Please design the fixed outer gear of a small planetary gearhead with a ratio of 6.9 to 1. It stands still while the carrier turns inside it, and nothing else encloses the gears.

Take the adapter's face as zero, measuring forward on the axis. The sun has 10 teeth. Three planets run on a 7.0 mm radius, from 2 to 9 mm: 24 teeth, module 0.4, 20 degrees, profile shift 0.15, tip circle 10.5 mm. The carrier, 21.5 mm across, reaches 14.2 mm. The adapter at 0 and the bearing housing at 16 mm each enter with a spigot of 24.99 mm, 1.3 high. A loose thrust washer, 24.6 mm across and 0.5 thick, lies between the adapter's spigot and the planets. Four M3 screws on a 30.2 mm circle pass from the adapter to the bearing housing.

A screwdriver must pass outside the ring, so keep within 37 mm. An overload that slips the brake puts 75 N on each planet's mesh. Dry indoor air, greased gears, 10,000 a year.

A ratio of 6.9 with the sun held to 10 teeth means 59 teeth here. Since nothing else encloses the gears, the ring is the housing as well: 35.5 mm outside, 16 mm long, with the screws running through its wall.

That wall is the tight spot. The 3.2 mm screw holes leave about 1.05 mm outside them and 1.0 mm toward the spigots' sockets, so I want steel. Quenched and tempered 42CrMo4 bar can be turned and broached as it comes, with no hardening afterwards to distort thin walls, and is then blackened against rust.

The teeth run right through, which broaching needs. Their tips stand on 23.0 mm, so the carrier clears them by 0.75 mm a side. Each end has a socket of 25.0 mm, 2 deep, wider than the tooth roots at 24.7 mm, so the broached teeth don't break into the fit. At the adapter, the spigot and the thrust washer take up 1.8 mm of that depth.

The planets put about 2.7 N m on the ring. Four screws at only 1 kN each hold 4 × 1,000 × 0.15 × 15.1 = 9 N m by friction, so it needs no dowels.

The part in FreeCAD (millimetres):

```python
"""Ring gear."""

import math
import FreeCAD as App
import Part
from FreeCAD import Vector

LEAD_IN = 0.3
M3_CLOSE = 3.2
RING_D, RING_L = 35.5, 16.0
SPIGOT_D = 25.0
SOCKET_H = 2.0
GEAR_SCREW_CIRCLE = 30.2
MODULE, PRESSURE_ANGLE, BACKLASH = 0.4, 20, 0.04
RING_TEETH = 59
PLANET_SHIFT = 0.15
RING_BORE = 23.0
RING_ROOT_D = MODULE * (RING_TEETH + 2.5 + 2 * PLANET_SHIFT)


def polar(r, degrees):
    return Vector(r * math.cos(math.radians(degrees)), r * math.sin(math.radians(degrees)), 0)


GEAR_HOLES = [polar(GEAR_SCREW_CIRCLE / 2, 90 * k) for k in range(4)]


def seat(d, mouth, floor):
    """A bore with a lead-in at its mouth."""
    inward = math.copysign(LEAD_IN, floor - mouth)
    direction = Vector(0, 0, math.copysign(1, inward))
    lead_in = Part.makeCone(d / 2 + LEAD_IN, d / 2, LEAD_IN, Vector(0, 0, mouth), direction)
    bore = Part.makeCylinder(d / 2, abs(floor - mouth) - LEAD_IN, Vector(0, 0, mouth + inward), direction)
    return bore.fuse(lead_in)


def gear_outline(teeth, root_d, tip_d, shift=0.0, backlash=BACKLASH):
    """Involute teeth, the first on +X. Cut out of the ring, they leave its tooth gaps."""
    pressure = math.radians(PRESSURE_ANGLE)
    pitch_d = MODULE * teeth
    base, root, tip = pitch_d / 2 * math.cos(pressure), root_d / 2, tip_d / 2
    thickness = MODULE * (math.pi / 2 + 2 * shift * math.tan(pressure)) - backlash
    foot = max(base, root)

    def half(r):
        roll = math.acos(base / r)
        return math.degrees(thickness / pitch_d + math.tan(pressure) - pressure - math.tan(roll) + roll)

    edges = []
    for k in range(teeth):
        a, step = 360 * k / teeth, 360 / teeth
        rising = [polar(r, a - half(r)) for r in (foot, (foot + tip) / 2, tip)]
        falling = [polar(r, a + half(r)) for r in (tip, (foot + tip) / 2, foot)]
        if foot > root:
            edges.append(Part.LineSegment(polar(root, a - half(foot)), rising[0]).toShape())
        edges.append(Part.Arc(*rising).toShape())
        edges.append(Part.Arc(rising[-1], polar(tip, a), falling[0]).toShape())
        edges.append(Part.Arc(*falling).toShape())
        if foot > root:
            edges.append(Part.LineSegment(falling[-1], polar(root, a + half(foot))).toShape())
        edges.append(Part.Arc(polar(root, a + half(foot)), polar(root, a + step / 2), polar(root, a + step - half(foot))).toShape())
    return Part.Face(Part.Wire(edges))


def ring_teeth_outline():
    return gear_outline(RING_TEETH, RING_BORE, RING_ROOT_D, PLANET_SHIFT, -BACKLASH)


ring = Part.makeCylinder(RING_D / 2, RING_L)
ring = ring.makeChamfer(LEAD_IN, [e for e in ring.Edges if isinstance(e.Curve, Part.Circle)])
ring = ring.cut(ring_teeth_outline().extrude(Vector(0, 0, RING_L)))
ring = ring.cut(seat(SPIGOT_D, 0, SOCKET_H))
ring = ring.cut(seat(SPIGOT_D, RING_L, RING_L - SOCKET_H))
for hole in GEAR_HOLES:
    ring = ring.cut(Part.makeCylinder(M3_CLOSE / 2, RING_L + 2, hole - Vector(0, 0, 1)))

result = ring
Part.show(result)
```
